One side of a robot's tilting wrist is both carried and driven by this piece. Outward from the wrist's mounting face, it meets a 36.8 mm pilot bore 2 mm deep, a lip seal for a 40 mm track with its lip near 6.4 mm, a 40 × 52 × 7 mm bearing at 8 to 15 mm, and a 17-tooth pinion of module 1.25 at 16 to 30 mm, on an axis 55 mm away. The pinion's outer 4 mm drive a sprung plate with a 44 mm bore and a ring-shaped rib, 9 mm wide and 2.5 high, at 34 mm radius. Four springs, 10 mm thick and 20 long, act between plate and gear at 32.5 mm radius with 212 N each, their axes 2.6 mm inside the gear. On a 28 mm circle the wrist has six M5 threads, 25, 75 and 125 degrees to either side of the stop pin, and two reamed holes for this piece's 5 mm dowels, 160 degrees to either side. A 6 mm stop pin at 35 mm radius must project toward the wrist. Peak torque is 65 N m; 400 a year.

Making gear and bearing stub in one piece avoids another joint inside the small fork. The 55 mm centre distance gives 71 teeth, 10 mm wide, hobbed in 16MnCr5 and case-hardened.

The foot is 36.76 mm thick and the seal track 40 mm. A ground cone, 3.5 mm long, joins them and ends at 5.5 mm, just before the lip, so the seal opens gently as the stub goes in. The bearing sits on the same ground diameter, against a 43.5 mm collar.

The core stays solid, because six screws pass through it, with their heads sunk 14 mm. By friction alone each must clamp with 65 / (0.014 × 0.15 × 6) = 5.2 kN; the two dowels help when the stop is hit.

On the outer side a 43.97 mm hub guides the sprung plate, and a retaining ring holds it. A recess for its rib lets both parts share the spring ends. The stop pin's hole is reamed right through the toothed disc.

The model, in FreeCAD:

```python
"""J5 wheel. Its z points outward from the wrist's middle; the wrist's mounting face lies at z = 40 (TRUNNION_Y)."""

import math
import FreeCAD as App
import Part
from FreeCAD import Vector

SLIP = 0.04
SNUG, WIDE_SNUG = 0.008, 0.015  # interference of the stop pin in its hole; of the stub in its bearing's bore
CLEARANCE = 5.5
COUNTERBORE = 9.5
J5_BEARING_BORE = 40
MODULE, TEETH, THINNED = 1.25, 71, 0.05
FACE = 10
GEAR_GAP = 1
HUB, GROOVE, SPRINGS_R = 44, 42.8, 32.5  # diameters of the wheel's hub and of the groove in it
SCISSOR_THICK, SCISSOR_WEB, SCISSOR_PLAY, SCISSOR_RING = 4, 2, 0.03, 0.8  # the plate; what is left of it under the ring; its play on the hub; the ring's thickness
SPRING_OUTER, SPRING_FITTED = 10, 20
SPRING_ANGLES, SPRING_SUNK, SPRING_POCKET, SPRING_TRAVEL = (45, 135, 225, 315), 2.6, (12.4, 3), 0.25  # its middle lies so far in the wheel; width and cutter; how far the plate can follow
SCISSOR_GROOVE = (10, SPRING_SUNK + 0.1)
J5_GEARS_Y = 56
J5_BOLT_PCD = 28
J5_PILOT, J5_RAMP = 36.8, 3.5  # from the pilot a ramp of this length leads the seal's lip onto its track (DIN 3760)
J5_SCREW_ANGLES = (25, 75, 125)
J5_SCREW_GRIP = 16
J5_DOWEL_ANGLE = 160
J5_STOP_R = 35
J5_STOP_PIN = 6
WRIST_PAD = 42
TRUNNION_Y = 40
EDGE = 0.3
ORIGIN, AXIS = Vector(0, 0, 0), Vector(0, 0, 1)


def polar(radius, angle, z=0):
    return Vector(radius * math.cos(math.radians(angle)), radius * math.sin(math.radians(angle)), z)


def either_side(radius, angles, z=0):
    return [polar(radius, side * angle, z) for angle in angles for side in (1, -1)]


def spun(points):
    """A solid of revolution about z, through (radius, height)."""
    corners = [Vector(r, 0, z) for r, z in points]
    return Part.Face(Part.makePolygon(corners + corners[:1])).revolve(ORIGIN, AXIS, 360)


def tooth_gaps(low, high):
    """What the hob takes from a blank: involute gaps of 20 degrees, with a tooth on +x."""
    pitch = MODULE * TEETH / 2
    base, root, tip = pitch * math.cos(math.radians(20)), pitch - 1.25 * MODULE, pitch + 1.25 * MODULE

    def involute(r):
        a = math.acos(min(base / r, 1))
        return math.tan(a) - a

    def half(r):
        return math.degrees((math.pi + 2 * THINNED) * MODULE / (4 * pitch) + involute(r) - involute(pitch))

    foot = max(base, root + 0.3 * MODULE)
    radii = [foot + (tip - foot) * share for share in (0, 0.1, 0.3, 0.6, 1)]
    flanks = [[polar(root, side * half(foot) * 0.7, low)] + [polar(r, side * half(r), low) for r in radii] for side in (1, -1)]
    curves = []
    for flank in flanks:
        curve = Part.BSplineCurve()
        curve.interpolate(flank[1:])
        curves.append(curve.toShape())
    left, right = flanks
    gap = Part.Face(Part.Wire([
        Part.makeLine(left[0], left[1]),
        curves[0],
        Part.makeLine(left[-1], right[-1]),
        curves[1],
        Part.makeLine(right[1], right[0]),
        Part.makeLine(right[0], left[0]),
    ]))
    cutter = gap.extrude(Vector(0, 0, high - low))
    return [cutter.rotated(ORIGIN, AXIS, (k + 0.5) * 360 / TEETH) for k in range(TEETH)]


J5_SEAT_Y = J5_GEARS_Y - GEAR_GAP  # the bearing's outer face
J5_SCISSOR_FACE = J5_GEARS_Y + FACE
J5_HUB_Y = J5_SCISSOR_FACE + SCISSOR_THICK

# turned blank
pilot_r = (J5_PILOT - SLIP) / 2
seat_r = (J5_BEARING_BORE + WIDE_SNUG) / 2  # the seal's track and the bearing's seat
shoulder_r = (J5_BEARING_BORE + 3.5) / 2
tip_r = MODULE * (TEETH + 2) / 2
hub_r = (HUB - SCISSOR_PLAY) / 2
ring_low = J5_SCISSOR_FACE + SCISSOR_WEB + 0.1
ring_high = J5_SCISSOR_FACE + SCISSOR_WEB + SCISSOR_RING + 0.2
wheel = spun([
    (0, TRUNNION_Y),
    (pilot_r - EDGE, TRUNNION_Y), (pilot_r, TRUNNION_Y + EDGE),
    (pilot_r, WRIST_PAD), (seat_r, WRIST_PAD + J5_RAMP),
    (seat_r, J5_SEAT_Y),
    (shoulder_r - EDGE, J5_SEAT_Y), (shoulder_r, J5_SEAT_Y + EDGE),
    (shoulder_r, J5_GEARS_Y),
    (tip_r - EDGE, J5_GEARS_Y), (tip_r, J5_GEARS_Y + EDGE),
    (tip_r, J5_SCISSOR_FACE - EDGE), (tip_r - EDGE, J5_SCISSOR_FACE),
    (hub_r, J5_SCISSOR_FACE),
    (hub_r, ring_low), (GROOVE / 2, ring_low), (GROOVE / 2, ring_high), (hub_r, ring_high),
    (hub_r, J5_HUB_Y - EDGE), (hub_r - EDGE, J5_HUB_Y),
    (0, J5_HUB_Y),
])
wheel.rotate(ORIGIN, AXIS, 180 / TEETH)  # the seam falls in a tooth gap
wheel = wheel.cut(tooth_gaps(J5_GEARS_Y, J5_SCISSOR_FACE))

# wheel screws
heads_z = TRUNNION_Y + J5_SCREW_GRIP
wheel = wheel.cut([Part.makeCylinder(COUNTERBORE / 2, J5_HUB_Y - heads_z, spot)
                   for spot in either_side(J5_BOLT_PCD / 2, J5_SCREW_ANGLES, heads_z)])
wheel = wheel.cut([Part.makeCylinder(CLEARANCE / 2, J5_SCREW_GRIP, spot)
                   for spot in either_side(J5_BOLT_PCD / 2, J5_SCREW_ANGLES, TRUNNION_Y)])

# spring pockets; each runs on past the end of the spring that is free
wide, cutter = SPRING_POCKET
high = SPRING_FITTED + SPRING_TRAVEL
depth = SPRING_OUTER / 2 + SPRING_SUNK + 0.1
pocket = Part.makeBox(wide, high, depth, Vector(SPRINGS_R - wide / 2, -high / 2, J5_SCISSOR_FACE - depth))
pocket = pocket.makeFillet(cutter / 2, [e for e in pocket.Edges if e.BoundBox.ZLength > depth / 2])
shift = math.degrees(SPRING_TRAVEL / 2 / SPRINGS_R)
wheel = wheel.cut([pocket.rotated(ORIGIN, AXIS, angle + shift) for angle in SPRING_ANGLES])

# rib groove; its middle runs through the springs' ends
rib_r = round(math.hypot(SPRINGS_R, SPRING_FITTED / 2))
groove_wide, groove_deep = SCISSOR_GROOVE
groove_floor = Vector(0, 0, J5_SCISSOR_FACE - groove_deep)
groove = Part.makeCylinder(rib_r + groove_wide / 2, groove_deep, groove_floor).cut(
    Part.makeCylinder(rib_r - groove_wide / 2, groove_deep, groove_floor))
groove.rotate(ORIGIN, AXIS, SPRING_ANGLES[0] + 10)  # the seam falls in a spring pocket
wheel = wheel.cut(groove)

# dowels, drilled first and then reamed
dowel_r, dowel_deep = 2.5, 7.5
core, end = 4.8, dowel_deep + 1
dowel = spun([(0, 0), (dowel_r, 0), (dowel_r, dowel_deep), (core / 2, dowel_deep), (core / 2, end), (0, end + 0.18 * core)])
wheel = wheel.cut([dowel.translated(spot) for spot in either_side(J5_BOLT_PCD / 2, [J5_DOWEL_ANGLE], TRUNNION_Y)])

# stop pin
wheel = wheel.cut(Part.makeCylinder((J5_STOP_PIN - SNUG) / 2, FACE, Vector(J5_STOP_R, 0, J5_GEARS_Y)))

result = wheel
Part.show(result)
```
